- Swings a crawler's camera up and down between 20 and 84 degrees above level.
- Datum: lift shaft axis, and the face of the shaft's collar; distances outward from that face.
- Shaft: 10 mm, ends at 12.4, with an M4 thread in its end and a 3 × 3 × 10 key centred at 6.2, on the side towards the camera.
- Camera pivot: parallel, 155 away. An 8 mm journal runs outward from a shoulder 3.8 inboard of the datum face to 12.7 outboard, with an M4 thread in its end.
- Fixed 5 mm stop pin, 16.5 from the shaft axis, 27 degrees below level ahead, reaching out to 9. The arm must meet it at 16 and at 88 degrees.
- The deck is 18.2 below the shaft axis. A lamp stands close outside: stay within 17.
- An M3 × 6 button-head screw goes into the arm's upper edge, 116 from the shaft axis and at 9.
- Loads: 2.5 N m at the shaft; 50 N sideways at the camera.
- Dusty ducts; 40 a year.

Sideways load matters most: 50 N × 155 mm = 7.8 N m at the root. A 6061 bar 16 thick and 17.5 high sees under 20 MPa even through the hub, and it hardly bends. Thickness steps down to 14 and then 12 towards the camera, as the moment falls.

The 22 mm hub has a 10 mm bore and a broached keyway. At 2.5 N m the key presses with about 45 MPa on its side.

Both stops are on the arm itself. Its lower edge meets the pin at 16 degrees, and a heel behind the hub meets it at 88. The heel's radius is 17.5, which just clears the deck.

At the camera end an 18.8 mm long head takes a polymer bush for the 8 mm journal. Counterbores 3.4 deep sink the retaining screws and washers at both ends, since the lamp is close. Both pivots are reamed in one set-up, so they stay parallel.

The part in FreeCAD (millimetres):

```python
"""Lift arm. x runs from the lift shaft to the camera pivot, z from the outer face inward."""

import FreeCAD as App
import Part
from FreeCAD import Vector
from math import acos, asin, cos, degrees, radians, sin, sqrt

PITCH = {2: 0.4, 2.5: 0.45, 3: 0.5, 4: 0.7, 5: 0.8, 6: 1.0, 8: 1.25, 10: 0.75}  # ISO metric coarse, but M10 fine
CORE = {2: 1.6, 2.5: 2.05, 3: 2.5, 4: 3.3, 5: 4.2, 6: 5.0, 8: 6.8, 10: 9.3}
LEAD = 0.4  # lead-in chamfers
BUSH_FLANGE = 1
SHAFT_D = 10
JOURNAL_SEAT_D = 10
ARM_L = 155
ARM_LOW, ARM_HIGH, OVERRUN = 20, 84, 4  # ends of the travel in degrees, and on to the stop pin
ARM_X, ARM_WS, ARM_STEPS, ARM_H, SLEEVE_H, BAND, ARM_SCREW = -52, (16, 14, 12), (95, 134), 16, 17.5, (87, 1), (116, 7)
HUB_R = 11
HEEL_R = 17.5
STOP_R = 16.5
STOP_D = 5
KEY_W = 3
KEY_SINK = 1.8
CROSS_L = 2
RETAINER_D = 12.7
RETAINER_SINK = 3.4
TUBE = 50.8
ANGLE_T = 4.76
CRADLE_X = -TUBE / 2 - ANGLE_T
ARM_HEAD_W = CRADLE_X - CROSS_L - BUSH_FLANGE - ARM_X


def polar(r, angle):
    return Vector(r * cos(radians(angle)), r * sin(radians(angle)), 0)


STOP_ANGLE = ARM_LOW - OVERRUN - degrees(asin((SLEEVE_H + STOP_D) / 2 / STOP_R))
HEEL_ANGLE = STOP_ANGLE - ARM_HIGH - OVERRUN - degrees(asin(STOP_D / 2 / STOP_R))


def tapped(size, depth, point, direction):
    """A blind thread, with three pitches of drilled hole under it."""
    return [
        Part.makeCylinder(size / 2, depth, point, direction),
        Part.makeCylinder(CORE[size] / 2, depth + 3 * PITCH[size], point, direction),
    ]


def seat(d, depth, x):
    """A reamed or bored hole with a lead-in."""
    return [
        Part.makeCylinder(d / 2, depth, Vector(x, 0, 0)),
        Part.makeCone(d / 2, d / 2 + LEAD, LEAD, Vector(x, 0, depth - LEAD)),
    ]


def fillet_corners(prism, corners, radius):
    """Round the upright edges of the arm blank that stand on corners."""
    middles = [c + Vector(0, 0, ARM_WS[0] / 2) for c in corners]
    edges = [e for e in prism.Edges if any(e.CenterOfMass.distanceToPoint(m) < 0.01 for m in middles)]
    return prism.makeFillet(radius, edges)


KEY_X = SHAFT_D / 2 - KEY_SINK
KEYWAY_X = KEY_X + KEY_W + 0.2

h, s, (band, proud), end = ARM_H / 2, SLEEVE_H / 2, BAND, ARM_STEPS[0]

# Side view, counterclockwise from the lower root of the arm
edge = [(sqrt(HUB_R**2 - s**2), s), (band - 4, s), (band, s + proud), (end, s + proud), (end + 5, h), (ARM_L, h)]
upper = [Vector(u, v, 0) for u, v in edge]
lower = [Vector(u, -v, 0) for u, v in edge]
heel = [
    polar(HUB_R, HEEL_ANGLE),
    polar(HEEL_R, HEEL_ANGLE),
    polar(HEEL_R, HEEL_ANGLE - 15),
    polar(HUB_R, HEEL_ANGLE - 15 - degrees(acos(HUB_R / HEEL_R))),
]
side_view = Part.Wire(
    Part.makePolygon(lower).Edges
    + [Part.Arc(lower[-1], Vector(ARM_L + h, 0, 0), upper[-1]).toShape()]
    + Part.makePolygon(upper[::-1]).Edges
    + [Part.Arc(upper[0], polar(HUB_R, 90), heel[-1]).toShape()]
    + Part.makePolygon(heel[::-1]).Edges
    + [Part.Arc(heel[0], polar(HUB_R, -90), lower[0]).toShape()]
)
arm = Part.Face(side_view).extrude(Vector(0, 0, ARM_WS[0]))
arm = fillet_corners(arm, [upper[1], upper[4], lower[1], lower[4]], 5)
roots = [upper[0], lower[0], heel[0]]
arm = fillet_corners(arm, roots, 3.3)

for x, w in zip(ARM_STEPS, ARM_WS[1:]):
    arm = arm.cut(Part.makeBox(ARM_L, 2 * SLEEVE_H, ARM_WS[0], Vector(x, -SLEEVE_H, w)))
arm = arm.fuse(Part.makeCylinder(h, ARM_HEAD_W, Vector(ARM_L, 0, 0))).removeSplitter()

cuts = seat(SHAFT_D, ARM_WS[0], 0)
cuts.append(Part.makeBox(KEYWAY_X, KEY_W, ARM_WS[0], Vector(0, -KEY_W / 2, 0)))
cuts += seat(JOURNAL_SEAT_D, ARM_HEAD_W, ARM_L)
for x in (0, ARM_L):
    cuts.append(Part.makeCylinder(RETAINER_D / 2, RETAINER_SINK, Vector(x, 0, 0)))
cuts += tapped(3, 7, Vector(ARM_SCREW[0], h, ARM_SCREW[1]), Vector(0, -1, 0))
for tool in cuts:
    arm = arm.cut(tool)

result = arm.removeSplitter()
Part.show(result)
```
